Turns a small camera head on its horizontal axis, from 6.5° down to 38.5° up, with stops 0.5° beyond each end.

Datum: the tilt axis, and the face of a screw boss on the head; distances outboard from that face.
- Motor pinion: 20 teeth, module 0.6, 20°. Its centre lies 27.0 mm from the axis, to the rear and 10° above level. Its teeth run from -0.4 to 4.4 mm, where a flange begins.
- Head: a 13.8 mm round collar on the axis, from 0 to 8.1 mm, with a flat 6.2 mm above the axis when the head is level. The boss, 4.8 mm across, stands 13.5 mm in front of the axis and takes a 2.2 mm screw.
- Torque on the axis: 41 mN m to lift the head, 105 mN m if it jams.
- Quiet, with no upkeep. 50,000 a year.

A centre distance of 27 mm with 20 teeth of module 0.6 calls for 70 teeth, a ratio of 3.5. The head moves only 46° between its stops, about nine tooth pitches, so I keep 14 teeth and leave out the rest of the wheel. At both ends more than one tooth remains beyond the mesh.

Acetal runs quietly and needs no upkeep. A jam puts 105/21 = 5 N on a tooth; with a 3.7 mm face and a form factor of 0.4 that is 5/(3.7 × 0.6 × 0.4) = 6 MPa in bending, which is little for it.

The bore follows the collar and its flat with 0.05 mm of play. The single screw keeps the part on and carries the torque too: its 0.15 mm of play in the hole lets the part turn 0.6°, while the flat, which reaches 3 mm to each side, bears only after 1° or more. A jam puts 105/13.5 = 8 N across the screw, which is little for it, and the flat takes over the torque if the screw works loose. A 2 mm web joins rim, hub and screw arm. The rim ends 0.7 mm short of the pinion's flange. It is a straight pull, gated on the screw arm, away from the teeth.

The model, in FreeCAD:

```python
"""Tilt sector. Sits on the head's collar and its flat. x runs to the rear, y up and z outboard from the boss's face."""

import math
import FreeCAD as App
import Part
from FreeCAD import Vector

DRAFT = 0.6
COLLAR_D = 13.8
COLLAR_FLAT = 6.2
MODULE = 0.6
SECTOR_TEETH = 70
BACKLASH = 0.2
SECTOR_FIRST, SECTOR_LAST = -3, 10  # its teeth, counted from the one in mesh
SECTOR_W = 3.7
SECTOR_WEB = 2.0
SECTOR_SCREW_Y = -13.5
PINION_ANGLE = 10
SMALL_CLEAR = 2.5
Z = Vector(0, 0, 1)


def sin(degrees):
    return math.sin(math.radians(degrees))


def cos(degrees):
    return math.cos(math.radians(degrees))


def tan(degrees):
    return math.tan(math.radians(degrees))


def gear_outline(teeth, first, last, phase, inner_r):
    """Involute teeth first to last, 20 degrees, the tooth 0 at the angle phase. With inner_r: a sector's rim."""
    pitch_r = MODULE * teeth / 2
    base_r, root_r, tip_r = pitch_r * cos(20), pitch_r - 1.25 * MODULE, pitch_r + MODULE
    middle_r = (root_r + tip_r) / 2

    def half_angle(r):
        pressure = math.acos(base_r / r)
        return math.degrees((math.pi * MODULE / 2 - BACKLASH / 2) / (2 * pitch_r) + tan(20) - math.radians(20) - math.tan(pressure) + pressure)

    def at(r, angle):
        return Vector(r * cos(angle), r * sin(angle), 0)

    middles = [phase + 360 * k / teeth for k in range(first, last + 1)]
    foot, tip = half_angle(root_r), half_angle(tip_r)
    edges = []
    for a in middles:
        rise = [at(r, a - half_angle(r)) for r in (root_r, middle_r, tip_r)]
        fall = [at(r, a + half_angle(r)) for r in (tip_r, middle_r, root_r)]
        edges.append(Part.Arc(*rise).toShape())
        edges.append(Part.LineSegment(at(tip_r, a - tip), at(tip_r, a + tip)).toShape())
        edges.append(Part.Arc(*fall).toShape())
        if a != middles[-1]:
            edges.append(Part.LineSegment(at(root_r, a + foot), at(root_r, a + 360 / teeth - foot)).toShape())
    a, b = middles[0] - foot, middles[-1] + foot
    edges.append(Part.LineSegment(at(root_r, b), at(inner_r, b)).toShape())
    edges.append(Part.Arc(at(inner_r, b), at(inner_r, (a + b) / 2), at(inner_r, a)).toShape())
    edges.append(Part.LineSegment(at(inner_r, a), at(root_r, a)).toShape())
    return Part.Face(Part.Wire(edges))


rim_r, hub_r = MODULE * SECTOR_TEETH / 2 - 2.4, COLLAR_D / 2 + 1.7
ends = [PINION_ANGLE + 360 * k / SECTOR_TEETH for k in (SECTOR_FIRST, SECTOR_LAST)]

rim = gear_outline(SECTOR_TEETH, SECTOR_FIRST, SECTOR_LAST, PINION_ANGLE, rim_r).extrude(Z * SECTOR_W)

web = Part.makeCylinder(rim_r + 0.5, SECTOR_WEB, Vector(0, 0, 0), Z, ends[1] - ends[0])
web.rotate(Vector(0, 0, 0), Z, ends[0])

# Arm to the screw, round at its end
arm_r = 7 / 2
sides = Part.makePolygon([
    Vector(SECTOR_SCREW_Y, -arm_r, 0),
    Vector(0, -arm_r, 0),
    Vector(0, arm_r, 0),
    Vector(SECTOR_SCREW_Y, arm_r, 0),
])
end = Part.Arc(
    Vector(SECTOR_SCREW_Y, arm_r, 0),
    Vector(SECTOR_SCREW_Y - arm_r, 0, 0),
    Vector(SECTOR_SCREW_Y, -arm_r, 0),
).toShape()
arm = Part.Face(Part.Wire(sides.Edges + [end])).extrude(Z * SECTOR_WEB)

hub = Part.makeCone(hub_r + SECTOR_W * tan(DRAFT), hub_r, SECTOR_W)

sector = rim.multiFuse([web, arm, hub]).removeSplitter()

bore = Part.makeCylinder(COLLAR_D / 2 + 0.05, SECTOR_W)
bore = bore.cut(Part.makeBox(COLLAR_D, 2, SECTOR_W, Vector(-COLLAR_D / 2, COLLAR_FLAT + 0.05, 0)))
screw_hole = Part.makeCylinder(SMALL_CLEAR / 2, SECTOR_W, Vector(SECTOR_SCREW_Y, 0, 0))
sector = sector.cut(bore).cut(screw_hole).removeSplitter()

result = sector
Part.show(result)
```
